Close the lower end of a pneumatic cylinder with a cap that can be removed for service. Zero is the face that rests on a DIN 472 retaining ring, 54 x 2; z points into the cylinder. The housing's bore is 54 mm up to z = 2.1 and 52 mm above that, and a 3.3 mm air hole enters it at z = 9.5, which has to stay open. The housing's base lies at z = -5, and nothing may pass it. The ring's lugs leave 41 mm free. At the end of its stroke the piston's 25 mm hub comes down to z = 3, where it must land on a rubber disc, 29.3 x 4 mm with a 16 mm hole; its 44 mm nose comes down to z = 5.5. Seal with a 48 x 2 O-ring. The cap carries 1.7 kN at 8 bar. Yearly need: 500.

Height is tight here, so the cap is a cup that lets the piston sink into it. The cup is 45 mm wide with its floor at z = 4, so the nose clears it by 1.5 mm. The rim ends at z = 8, 0.15 mm above the air hole's lower edge, and its 0.5 mm outer chamfer keeps the hole open there.

The rubber sits in a 5 mm recess in the floor, behind a 0.9 mm lip that holds it without glue. That recess reaches 1 mm below the ring's face, so a hub 36 mm wide stands down 4 mm through the ring and keeps 3 mm of metal beneath. It passes the lugs and stays 1 mm inside the base.

A flange 2 mm thick in the 54 mm seat bears on the retaining ring. The O-ring groove is cut in the 51.9 mm spigot above it, with 1.9 mm left to the cup. All of it is round, so I turn it from aluminium bar and anodise it.

The part in CadQuery (millimetres):

```python
"""End cap."""

import cadquery as cq

EDGE = 0.5  # chamfer on outside edges
BREAK = 0.3  # lead-in of the buffer's recess
LEAD = 0.4  # lead-in of the cup
CAP_SEAT_D = 54
CAP_BORE = 52
BUFFER_D = 29
BUFFER_RECESS, BUFFER_MOUTH, BUFFER_LIP = 5, 26, 0.9
CAP_H, CAP_FLANGE, CAP_PLAY = 8, 2, 0.1
CAP_GROOVE = (48.8, 3.8, 6.5)  # root, from, to: O-ring 48 x 2
CAP_HUB_D, CAP_HUB_H = 36, 4
CAP_CUP_D, CAP_FLOOR = 45, 4  # takes the piston's nose


def section(*points):
    """Half section of a round piece, from (diameter, z) points."""
    return cq.Workplane("XZ").polyline([(d / 2, z) for d, z in points]).close()


def groove(outside, sizes):
    root, start, end = sizes
    return [(outside, start), (root, start), (root, end), (outside, end)]


def buffer_seat():
    """The room of a buffer below z = 0, undercut behind its lip."""
    return section(
        (0, 0), (BUFFER_MOUTH + 2 * BREAK, 0), (BUFFER_MOUTH, -BREAK), (BUFFER_MOUTH, -BUFFER_LIP),
        (BUFFER_D, -BUFFER_LIP), (BUFFER_D, -BUFFER_RECESS), (0, -BUFFER_RECESS),
    ).revolve(360, (0, 0, 0), (0, 1, 0))


flange, spigot = CAP_SEAT_D - CAP_PLAY, CAP_BORE - CAP_PLAY
cap = section(
    (0, -CAP_HUB_H), (CAP_HUB_D - 2 * EDGE, -CAP_HUB_H), (CAP_HUB_D, EDGE - CAP_HUB_H), (CAP_HUB_D, 0),
    (flange, 0), (flange, CAP_FLANGE), (spigot, CAP_FLANGE), *groove(spigot, CAP_GROOVE),
    (spigot, CAP_H - EDGE), (spigot - 2 * EDGE, CAP_H),
    (CAP_CUP_D + 2 * LEAD, CAP_H), (CAP_CUP_D, CAP_H - LEAD), (CAP_CUP_D, CAP_FLOOR), (0, CAP_FLOOR),
).revolve(360, (0, 0, 0), (0, 1, 0))
seat = buffer_seat()

result = cap.cut(seat.translate((0, 0, CAP_FLOOR)))
```
